- Right upright of a hydraulic press brake. It leads one cylinder's 402 kN round to the bed.
- Places are (y, z) from the floor under the bend line, y forward.
- Sheet flanges 200 mm deep pass behind the bend line, over a die whose top is at z 905.
- Bed: back face at y -25, z 15 to 760.
- Guide rail, facing forward: y -105, z 1130 to 1500, M12 at z 1165/1265/1365/1465.
- Cylinder: two lugs 43.06 apart, over y -200 to -105, z 1535 to 2015. M20 bolts at (-150, 1680/1780/1880/1980), 40 mm dowels at (-160, 1570/1630/1730/1830).
- Inner face: tank, torsion bar's saddle, rear tie; on M4, the rear light beam's sensor at (-1072, 866) and (-1032, 906).
- Outer face: two feet; on M8, cabinet (-830 ± 205, 1314 ± 235), panel arm (-748 ± 38, 1800/1838), side guard (-280, 472/802/1132).
- Outer face, smaller: on M6, pressure adjuster (-495 ± 32, 1608), with its pipes through 20 mm holes at y -507/-483, and earth stud (-691, 945); on M4, two limit switches at (-163, 1342/1270) and (-219, 1322/1250); on M3, bending chart (-430 ± 193, 1780 ± 67).
- Cables reach the cabinet through five M25 glands at z 945, y -763 to -938. The back gauge's pass a sixth at (-820, 682), the limit switches' a 22 mm grommet hole at (-290, 1390).
- 300 a year.

The cylinder pushes up while the bed is pressed down, so the plate is a C whose throat tries to open.

- **Throat:** 255 mm deep, which clears a 200 mm flange by 55.
- **Section behind it:** 830 x 45 mm. The lever is 255 + 415 = 670 mm, so bending gives 402 000 × 670 / (45 × 830² / 6) = 52 N/mm², and tension adds 11. The 110 mm corner radii see an estimated 137, still to be tested. S355 bears that.
- **Gland holes:** they lie behind the section's middle, away from the stretched edge.
- **Guard holes:** the M8 hole at z 802 lies 25 mm behind the throat, where bending and tension make 49 + 11 = 60 N/mm². The corner close by raises that to an estimated 90, and a hole's edge triples it to 270. S355 of this thickness yields at 335, but the load comes back with every bend and can start a crack below that. The test must repeat the load, and cover this hole as well as the corners.
- **Cylinder seat:** milled to 43 mm and left bare, since paint would fill the 0.06 mm of play. The plate rises to 2015 there, to back the lugs over their whole height.
- **Holes:** the dowels are a press fit and take the thrust. The bolts pass through 22 mm holes and only clamp. The dowel holes get their last cut through lugs and plate together, once the cylinder is bolted true; bored apart, they would not line up.

The plate is flame-cut and welded into the frame. The portal then mills the seats of rail and cylinder from one zero, free of welding distortion.

CAD program (build123d, mm):

```python
"""Right side plate. Its origin is on the floor, under the bend line."""

import math
from build123d import *

SIDES = (-1, 1)  # right, left
TIGHT = 0.02
PLATE_BREAK = 0.5
SIDE_T = 45
REAR_Y, NOSE_Y, RIDGE_Y = -1085, -105, -617  # side plate: rear edge, upper front edge, start of the slope
SIDE_TOP, SIDE_REAR_TOP = 2000, 1930
THROAT, THROAT_LOW, THROAT_HIGH, THROAT_R = 255, 730, 1130, 110
LIFT_D, SIDE_LIFT = 60, (-1015, 1850)
BED_T = 50
RAIL_H = 370
RAIL_ZS = (-150, -50, 50, 150)
BARREL_Z = 1535
LUG_Y = -200
LUG_H = 480
LUG_SEAT_T = 43
LUG_SEAT_RIM = 3
BARREL_BOLTS = [(-150, 145 + 100 * k) for k in range(4)]
BARREL_DOWELS = [(-160, z) for z in (35, 95, 195, 295)]  # they take the thrust and its tilting moment in double shear, and the bolts only clamp
BARREL_DOWEL_D = 40
BARREL_DOWEL_SEAT = BARREL_DOWEL_D - TIGHT
G14, G12, G1 = 13.16, 20.96, 33.25  # pipe threads
GAUGE_Y = -495
GAUGE_Z = 1608
UNION_OFF = 12
GUARD_Y = -295
GUARD_Z = 802
GUARD_TUBE = 30
GUARD_SCREW_ZS = (-330, 0, 330)
CABINET_Y = -830
CABINET_Z = 1247
PANEL_RISE = 67
CABINET_HOLES = [(u, v + PANEL_RISE) for u in (-205, 205) for v in (-235, 235)]
STRIP_US = (-157, -112, -67, -22, 23, 68, 147)
GATE_STRIP_U = 108
ENTRY_US = (*STRIP_US[2:6], GATE_STRIP_U)
ENTRY_Z = 945
SWITCH_CABLE_HOLE, GAUGE_CABLE_HOLE = (-290, 1390), (-820, 682)
GROMMET_D = 22
FRAME_EARTH_U = -139  # a stud in the side plate, through the cabinet's back
PLATE_Y, PLATE_Z, PLATE_W, PLATE_H = -430, 1780, 400, 148  # bending chart
SWITCH_Y = -128
SWITCH_ZS = (1332, 1260)
BEAM_SENSOR = (-1052, 886)
PIVOT_Y = -748
PIVOT_Z = 1780
WALL_JOINT_HOLES = [(y, z) for y in (-38, 38) for z in (58, 20)]
SENSOR_HOLES = [(-20, -20), (20, 20)]
ADJUSTER_HOLES = [(-32, 0), (32, 0)]
SWITCH_HOLES = [(-35, 10), (-91, -10)]
METRIC = {3: (0.5, 3.4, 5.5, 6.5, 5.5, 2, 2.4), 4: (0.7, 4.5, 7, 8, 7, 2.8, 3.2), 5: (0.8, 5.5, 8.5, 10, 8, 3.5, 4.7), 6: (1, 6.6, 10, 11, 10, 4, 5.2),
          8: (1.25, 9, 13, 15, 13, 5.3, 6.8), 10: (1.5, 11, 16, 18, 16, 6.4, 8.4), 12: (1.75, 13.5, 18, 20, 18, 7.5, 10.8),
          16: (2, 17.5, 24, 26, 24, 10, 14.8), 20: (2.5, 22, 30, 33, 30, 12.5, 18), 24: (3, 26, 36, 40, 36, 15, 21.5)}
PITCH, CLEAR, CAP_HEAD, COUNTERBORE, FLATS, HEX_HEAD, NUT_HEIGHT = ({d: row[k] for d, row in METRIC.items()} for k in range(7))
CAVITY_10 = 22.23
PITCH |= {G14: 1.337, G12: 1.814, G1: 2.309, CAVITY_10: 1.814}
CUT = Mode.SUBTRACT
WAY = {"x": (1, 0, 0), "y": (0, 1, 0), "z": (0, 0, 1), "-x": (-1, 0, 0), "-y": (0, -1, 0), "-z": (0, 0, -1)}
CENTRE = [(0, 0)]


def across(axis, where):
    return {"x": Plane.YZ.offset(where), "y": Plane.XZ.offset(-where), "z": Plane.XY.offset(where)}[axis]


def grid(du, dv, u=0, v=0):
    """The corners of a rectangle du x dv about (u, v)."""
    return [(u + i * du / 2, v + j * dv / 2) for i in SIDES for j in SIDES]


def shifted(places, u, v):
    return [(a + u, b + v) for a, b in places]


def outline(corners):
    """A sketch through corners (u, v) or (u, v, radius)."""
    if sum(a[0] * b[1] - b[0] * a[1] for a, b in zip(corners, [*corners[1:], corners[0]])) < 0:
        corners = corners[::-1]
    with BuildSketch() as sketch:
        Polygon(*[c[:2] for c in corners], align=None)
        for u, v, radius in (c for c in corners if len(c) == 3 and c[2]):
            fillet(sketch.vertices().sort_by_distance((u, v, 0))[0], radius)
    return sketch.sketch


def prism(axis, section, start, end, mode=Mode.ADD):
    section = outline(section) if isinstance(section, list) else section
    extrude(across(axis, min(start, end)) * section, abs(end - start), dir=WAY[axis], mode=mode)


def block(x0, x1, y0, y1, z0, z1, mode=Mode.ADD):
    with Locations(((x0 + x1) / 2, (y0 + y1) / 2, (z0 + z1) / 2)):
        Box(abs(x1 - x0), abs(y1 - y0), abs(z1 - z0), mode=mode)


def boss(axis, d, start, end, places=CENTRE, mode=Mode.ADD):
    with BuildSketch() as rounds:
        with Locations(*places):
            Circle(d / 2)
    prism(axis, rounds.sketch, start, end, mode)


def bore(axis, d, start, end, places=CENTRE):
    boss(axis, d, start, end, places, CUT)


def tapped(axis, d, face, depth, places=CENTRE):
    """Blind threads; the core hole runs three pitches on. depth has the sign of the way in."""
    bore(axis, d, face, face + depth, places)
    bore(axis, round(d - PITCH[d], 1), face, face + depth + math.copysign(3 * PITCH[d], depth), places)


def face_edges(part, *ways):
    """The edges of the outermost faces that look those ways."""
    axes = [Axis((0, 0, 0), WAY.get(way, way)) for way in ways]
    return [edge for axis in axes for face in part.faces().filter_by(axis).group_by(axis)[-1] for edge in face.edges()]


side = -1

out, half, crest = side * SIDE_T / 2, SIDE_T / 2, BARREL_Z + LUG_H
with BuildPart() as plate:
    prism("x", [(REAR_Y, 0), (-48, 0), (-48, 100), (-BED_T / 2, 115), (-BED_T / 2, THROAT_LOW), (-THROAT, THROAT_LOW, THROAT_R), (-THROAT, THROAT_HIGH, THROAT_R),
                (NOSE_Y, THROAT_HIGH), (NOSE_Y, crest), (LUG_Y + 20, crest), (LUG_Y + 5, SIDE_TOP), (RIDGE_Y, SIDE_TOP), (REAR_Y, SIDE_REAR_TOP)], -half, half)
    bore("x", LIFT_D, -half, half, [SIDE_LIFT])
    free = [e for e in face_edges(plate, "x", "-x") if round(e.center().Y) not in (NOSE_Y, -BED_T / 2) and e.center().Z < SIDE_TOP + 1]  # not the seats of rail, cylinder and bed
    chamfer(free, PLATE_BREAK)
    for s in SIDES:
        block(s * LUG_SEAT_T / 2, s * half, LUG_Y - LUG_SEAT_RIM, NOSE_Y, BARREL_Z - LUG_SEAT_RIM, crest, CUT)
    bore("x", CLEAR[20], -half, half, shifted(BARREL_BOLTS, 0, BARREL_Z))
    bore("x", BARREL_DOWEL_SEAT, -half, half, shifted(BARREL_DOWELS, 0, BARREL_Z))
    tapped("y", 12, NOSE_Y, -24, [(0, THROAT_HIGH + RAIL_H / 2 + z) for z in RAIL_ZS])
    tapped("x", 8, out, -side * 18, [(GUARD_Y + GUARD_TUBE / 2, GUARD_Z + z) for z in GUARD_SCREW_ZS])
    tapped("x", 4, -out, side * 10, shifted(SENSOR_HOLES, *BEAM_SENSOR))
    if side < 0:
        tapped("x", 8, out, 18, [(CABINET_Y - u, CABINET_Z + v) for u, v in CABINET_HOLES] + shifted(WALL_JOINT_HOLES, PIVOT_Y, PIVOT_Z))
        tapped("x", 6, out, 14, shifted(ADJUSTER_HOLES, GAUGE_Y, GAUGE_Z) + [(CABINET_Y - FRAME_EARTH_U, ENTRY_Z)])
        tapped("x", 4, out, 10, [(SWITCH_Y + y, z + v) for z in SWITCH_ZS for y, v in SWITCH_HOLES])
        tapped("x", 3, out, 7, grid(PLATE_W - 14, PLATE_H - 14, PLATE_Y, PLATE_Z))
        entries = [(CABINET_Y - u, ENTRY_Z) for u in ENTRY_US] + [GAUGE_CABLE_HOLE]
        bore("x", 23.5, -half, half, entries)
        bore("x", 25, half - 12, half, entries)  # M25 x 1.5 for glands
        bore("x", GROMMET_D, -half, half, [SWITCH_CABLE_HOLE])
        bore("x", 20, -half, half, [(GAUGE_Y + s * UNION_OFF, GAUGE_Z) for s in SIDES])

result = plate.part
```
